Needed: the output half of a robot reducer's two-part carrier, 5,000 a year. Heights count from its output face, angles from one crank.

- Robot column: nine M16 bolts (100 kN each) on a 250 mm circle at 31, 60 and 89 degrees, repeated every 120; 180 mm spigot, 25 mm deep; six M6 on 160 mm, at 30 degrees and every 60 from there; O-ring 315 x 4 mm.
- Lip seal on 350 mm, touching at 17 mm.
- Main bearing: 325 mm bore, from 22.5 to 49 mm.
- Three crank bearings, 52 mm outside, at radius 123 mm, backs at 25.2 mm, held by circlips.
- The other half sits at 85.5 mm, aligned within 0.015 mm, and must stay closed before installation.
- Between 49 and 83 mm two discs orbit by 2.3 mm. Their windows span radii 98.2 to 151.8 mm, stay 33.7 mm from crank axes, and have 15 mm spokes midway between bolts.
- Clear bore 120 mm.
- Torque 7,840 N m, half through the other half; tilting moment 20,580 N m.

Both halves must act as one, so the bolts that hold the column also clamp them. Each bolt runs through an 18 mm hole in its own post; the middle post of each group is 30 mm wide. Nine bolts hold 9 x 100 x 0.15 x 0.125 = 17 kN m by friction.

The posts are cast in one piece with the plate, in ductile iron, and milled all round. They keep at least 2.8 mm from the window edges, which leaves 0.5 mm beyond the discs' orbit. Their ends beside the cranks are rounded, so the disc walls there can thicken.

Cast pockets, 26 mm deep, lighten the output face between the bolts. A ramp 3 mm deep and 5.2 mm long leads the seal's lip onto its ground track.

Each group of posts has an M10 thread at one end and a dowel hole at the other, to close and align the halves. Bearing seats, seal track and dowel holes are ground in one holding, because the seats and dowel holes must agree within 0.015 mm. The bore is 138 mm.

CAD program (FreeCAD, mm):

```python
"""Output carrier."""

import math
import FreeCAD as App
import Part
from FreeCAD import Vector

MODULE = 2
GEAR_TEETH = 45
CENTRE_TEETH = 78  # the host's centre gear, which is not sold with the reducer
CRANKS = 3
CRANK_R = MODULE * (GEAR_TEETH + CENTRE_TEETH) / 2  # from the main axis to each crank
MID_Z = 66  # where the two discs meet; main and crank bearings are symmetric about it
DISC_ROOM = 17
MAIN_BORE = 325
MAIN_INNER_H = 43.5
MAIN_GRIP = 0.07
MAIN_SPIGOT = MAIN_BORE + MAIN_GRIP
DRAIN_D = 6.6  # holes between the posts: the carrier is clamped by them
SEAL_BORE = 350
SEAL_RAMP, SEAL_RAMP_ANGLE = 3, 30  # leads the lip onto its track
CARRIER_BORE, CARRIER_BORE_EDGE = 138, 3
CARRIER_TOP = 46.5
CARRIER_SHOULDER_Z = MID_Z - MAIN_INNER_H
JOINT_Z = 2 * MID_Z - CARRIER_TOP  # where the holding flange sits on the posts
PILOT_D, PILOT_DEPTH = 180, 25  # H7 recess for the host's spigot and cable tube
TUBE_SCREWS, TUBE_SCREW_R, TUBE_THREAD, TUBE_THREAD_DEPTH, TUBE_TAP_DRILL, TUBE_DRILL_DEPTH = 6, 80, 6, 10, 5, 14  # M6
O_RING_R, O_RING_WIDTH, O_RING_DEPTH = 160, 5.4, 3.1  # face groove for the host's O-ring 315 x 4, squeezed 22%
POST_IN_R, POST_OUT_R, POST_CRANK_R, POST_CORNER = 101, 149, 36.5, 8  # milled all round
POST_END = 23  # the posts beside a crank are round toward it, so that the discs' wall at each roller set thickens to both sides
POST_FILLET = 3
POST_ANGLE = 180 / CRANKS  # a group of three posts stands midway between two cranks
BOLT_R, BOLT_HOLE, BOLT_STEP = 125, 18, 29  # a hole through each post for the host's M16 bolts
SCREW_R, SCREW_ANGLE = 120, 39  # a screw at one end of each group of posts, a dowel at the other
SCREW_D = 10
SCREW_THREAD_DEPTH, SCREW_TAP_DRILL, SCREW_DRILL_DEPTH = 20, 8.5, 25
DOWEL_HOLE = 9.98
DOWEL_HOLE_DEPTH = 19
DOWEL_DRILL, DOWEL_DRILL_DEPTH = 9.7, 22
RELIEF_IN_R, RELIEF_OUT_R, RELIEF_DEPTH = 100, 150, 26  # cast pockets in the output face
RELIEF_WEB, RELIEF_DRAFT = 30, 2  # iron left round each bolt hole, in the plate and in its post
RECESS_D, RECESS_Z, RECESS_FILLET = 17, 40.5, 2  # cast between the posts, for the heads of the clamping screws
POCKET_DRAFT = 5
POCKET_FILLET = 4
TAPER_OD = 52
TAPER_WIDTH = 22
CUP_GRIP = 0.01
CUP_SEAT = TAPER_OD - CUP_GRIP
WASHER_T = 1.8
BORE_CLIP_T, BORE_CLIP_GROOVE, BORE_CLIP_SLOT = 2, 55, 2.15  # DIN 472 52 x 2
CONE_H = DISC_ROOM + WASHER_T  # from the middle to a cone's back
CUP_H = CONE_H + TAPER_WIDTH  # and to a cup's back
LOWER_GROOVE_Z = MID_Z - CUP_H - BORE_CLIP_T  # the lower wall of the circlip groove in each crank bore
LEAD_IN = 1  # on bearing seats and spigots
HOLE_EDGE = 0.5
DRILL_POINT = 140

ORIGIN, UP = Vector(0, 0, 0), Vector(0, 0, 1)


def polar(radius, angle):
    return Vector(radius * math.cos(math.radians(angle)), radius * math.sin(math.radians(angle)), 0)


CRANK_ANGLES = [360 * k / CRANKS for k in range(CRANKS)]
POST_ANGLES = [a + POST_ANGLE for a in CRANK_ANGLES]
CRANK_SPOTS = [polar(CRANK_R, a) for a in CRANK_ANGLES]
BOLT_SPOTS = [polar(BOLT_R, a + k * BOLT_STEP) for a in POST_ANGLES for k in (-1, 0, 1)]
SCREW_SPOTS = [polar(SCREW_R, a - SCREW_ANGLE) for a in POST_ANGLES]
DOWEL_SPOTS = [polar(SCREW_R, a + SCREW_ANGLE) for a in POST_ANGLES]
RELIEF_ANGLES = [a + k * BOLT_STEP / 2 for a in POST_ANGLES for k in (-1, 1)]
DRAIN_SPOTS = [polar(BOLT_R, a) for a in RELIEF_ANGLES]
TUBE_SPOTS = [polar(TUBE_SCREW_R, 360 * (k + 0.5) / TUBE_SCREWS) for k in range(TUBE_SCREWS)]


def turned(*points):
    """A body of revolution about Z through (radius, z) points."""
    section = [Vector(r, 0, z) for r, z in points]
    return Part.Face(Part.makePolygon(section + section[:1])).revolve(ORIGIN, UP, 360)


def drilled(face_z, way, d, depth, edge, core, core_depth):
    """The room of a blind hole that enters a face at face_z and runs up (way 1) or down (-1); core is a thread's tap drill."""
    point = core / 2 / math.tan(math.radians(DRILL_POINT / 2))
    section = [(0, 0), (d / 2 + edge, 0), (d / 2, edge), (d / 2, depth), (core / 2, depth),
               (core / 2, core_depth), (0, core_depth + point)]
    return turned(*[(r, face_z + way * h) for r, h in section])


def bored(z0, z1, d, edge0, edge1):
    """The room of a through hole from z0 up to z1, with a chamfer at each mouth that has an edge."""
    low = [(d / 2 + edge0, z0), (d / 2, z0 + edge0)] if edge0 else [(d / 2, z0)]
    high = [(d / 2, z1 - edge1), (d / 2 + edge1, z1)] if edge1 else [(d / 2, z1)]
    return turned((0, z0), *low, *high, (0, z1))


def beside(radius, angle, offset):
    """The point at a radius from the main axis that lies offset to the left of the ray at an angle."""
    return polar(radius, angle + math.degrees(math.asin(offset / radius)))


def toward(centre, point, radius):
    """The point of a circle that faces another point."""
    return centre + (point - centre).normalize() * radius


def rounded(z, corners, sides):
    """A closed wire at z, counterclockwise round (centre, radius) corners; each side is a (centre, radius) arc, or None if straight."""
    lift = Vector(0, 0, z)
    following = corners[1:] + corners[:1]
    runs = []
    for (a, r), (b, _), side in zip(corners, following, sides):
        if side:
            centre, radius = side
            runs.append([toward(centre, p, radius) for p in (a, (a + b) * 0.5, b)])
        else:
            out = (b - a).cross(UP).normalize() * r
            runs.append([a + out, b + out])
    edges = []
    for run, after, (centre, r) in zip(runs, runs[1:] + runs[:1], following):
        curve = Part.Arc if len(run) == 3 else Part.LineSegment
        edges.append(curve(*[p + lift for p in run]).toShape())
        p, q = run[-1], after[0]
        middle = toward(centre, (p + q) * 0.5, r)
        edges.append(Part.Arc(p + lift, middle + lift, q + lift).toShape())
    return Part.Wire(edges)


def post_group():
    """One group of the carrier's posts, about +X."""
    inner, outer = (ORIGIN, POST_IN_R), (ORIGIN, POST_OUT_R)
    in_r, out_r = POST_IN_R + POST_CORNER, POST_OUT_R - POST_CORNER
    offset = RELIEF_WEB / 2 - POST_CORNER

    middle = rounded(CARRIER_TOP,
                     [(beside(in_r, 0, -offset), POST_CORNER), (beside(out_r, 0, -offset), POST_CORNER),
                      (beside(out_r, 0, offset), POST_CORNER), (beside(in_r, 0, offset), POST_CORNER)],
                     [None, outer, None, inner])

    def end_centre(radius):
        reach = POST_CRANK_R + POST_END
        cosine = (CRANK_R ** 2 + radius ** 2 - reach ** 2) / (2 * CRANK_R * radius)
        return polar(radius, POST_ANGLE - math.degrees(math.acos(cosine)))

    end = rounded(CARRIER_TOP,
                  [(beside(in_r, BOLT_STEP, -offset), POST_CORNER), (beside(out_r, BOLT_STEP, -offset), POST_CORNER),
                   (end_centre(POST_OUT_R - POST_END), POST_END), (end_centre(POST_IN_R + POST_END), POST_END)],
                  [None, outer, (polar(CRANK_R, POST_ANGLE), POST_CRANK_R), inner])

    height = Vector(0, 0, JOINT_Z - CARRIER_TOP)
    middle_post = Part.Face(middle).extrude(height)
    end_post = Part.Face(end).extrude(height)
    return [middle_post, end_post, end_post.mirror(ORIGIN, Vector(0, 1, 0))]


def relief_outline(z, inset):
    """The outline between two bolt holes, about +X, less a web along each, drawn in by inset."""
    half = BOLT_STEP / 2
    offset = RELIEF_WEB / 2 + POST_CORNER
    in_r, out_r = RELIEF_IN_R + POST_CORNER, RELIEF_OUT_R - POST_CORNER
    centres = [beside(in_r, -half, offset), beside(out_r, -half, offset),
               beside(out_r, half, -offset), beside(in_r, half, -offset)]
    return rounded(z, [(c, POST_CORNER - inset) for c in centres],
                   [None, (ORIGIN, RELIEF_OUT_R - inset), None, (ORIGIN, RELIEF_IN_R + inset)])


def reliefs():
    """The cast pocket in the output face between two bolt holes, about +X, and the recess over it."""
    clear = 5
    inset = (RELIEF_DEPTH + clear) * math.tan(math.radians(RELIEF_DRAFT))
    pocket = Part.makeLoft([relief_outline(-clear, 0), relief_outline(RELIEF_DEPTH, inset)], True, True)
    pocket = pocket.makeFillet(POCKET_FILLET, [e for e in pocket.Edges if abs(e.CenterOfMass.z - RELIEF_DEPTH) < 0.01])

    height = CARRIER_TOP + clear - RECESS_Z
    floor_r = RECESS_D / 2 - height * math.tan(math.radians(POCKET_DRAFT))
    recess = Part.makeCone(floor_r, RECESS_D / 2, height, Vector(BOLT_R, 0, RECESS_Z))
    recess = recess.makeFillet(RECESS_FILLET, [e for e in recess.Edges if abs(e.CenterOfMass.z - RECESS_Z) < 0.01])
    return [pocket, recess]


def with_posts(plate, posts):
    """The carrier's plate with its three groups of posts, blended in, and its pockets."""
    body = plate.fuse([post.rotated(ORIGIN, UP, a) for a in POST_ANGLES for post in posts]).removeSplitter()
    roots = [e for e in body.Edges if abs(e.CenterOfMass.z - CARRIER_TOP) < 0.01 and e.Length < 2 * POST_OUT_R]
    body = body.makeFillet(POST_FILLET, roots)
    pockets = reliefs()
    return body.cut([pocket.rotated(ORIGIN, UP, a) for a in RELIEF_ANGLES for pocket in pockets])


def at(spots, room):
    """Copies of a hole's room at each spot."""
    return [room.translated(spot) for spot in spots]


bore_r, pilot_r, seal_r, seat_r = CARRIER_BORE / 2, PILOT_D / 2, SEAL_BORE / 2, MAIN_SPIGOT / 2
groove_in, groove_out = O_RING_R - O_RING_WIDTH / 2, O_RING_R + O_RING_WIDTH / 2
plate = turned((pilot_r + LEAD_IN, 0), (groove_in, 0), (groove_in, O_RING_DEPTH), (groove_out, O_RING_DEPTH), (groove_out, 0),
               (seal_r - SEAL_RAMP, 0), (seal_r, SEAL_RAMP / math.tan(math.radians(SEAL_RAMP_ANGLE))), (seal_r, CARRIER_SHOULDER_Z),
               (seat_r, CARRIER_SHOULDER_Z), (seat_r, CARRIER_TOP - LEAD_IN), (seat_r - LEAD_IN, CARRIER_TOP),
               (bore_r + CARRIER_BORE_EDGE, CARRIER_TOP), (bore_r, CARRIER_TOP - CARRIER_BORE_EDGE),
               (bore_r, PILOT_DEPTH), (pilot_r, PILOT_DEPTH), (pilot_r, LEAD_IN))
carrier = with_posts(plate, post_group())
carrier = carrier.cut(at(CRANK_SPOTS, bored(0, CARRIER_TOP, CUP_SEAT, LEAD_IN, LEAD_IN)))
carrier = carrier.cut(at(CRANK_SPOTS, bored(LOWER_GROOVE_Z, LOWER_GROOVE_Z + BORE_CLIP_SLOT, BORE_CLIP_GROOVE, 0, 0)))
carrier = carrier.cut(at(BOLT_SPOTS, bored(0, JOINT_Z, BOLT_HOLE, HOLE_EDGE, HOLE_EDGE)))
carrier = carrier.cut(at(SCREW_SPOTS, drilled(JOINT_Z, -1, SCREW_D, SCREW_THREAD_DEPTH, HOLE_EDGE, SCREW_TAP_DRILL, SCREW_DRILL_DEPTH)))
carrier = carrier.cut(at(DOWEL_SPOTS, drilled(JOINT_Z, -1, DOWEL_HOLE, DOWEL_HOLE_DEPTH, HOLE_EDGE, DOWEL_DRILL, DOWEL_DRILL_DEPTH)))
carrier = carrier.cut(at(DRAIN_SPOTS, bored(0, JOINT_Z, DRAIN_D, 0, 0)))
carrier = carrier.cut(at(TUBE_SPOTS, drilled(PILOT_DEPTH, 1, TUBE_THREAD, TUBE_THREAD_DEPTH, HOLE_EDGE, TUBE_TAP_DRILL, TUBE_DRILL_DEPTH)))

result = carrier.removeSplitter()
Part.show(result)
```
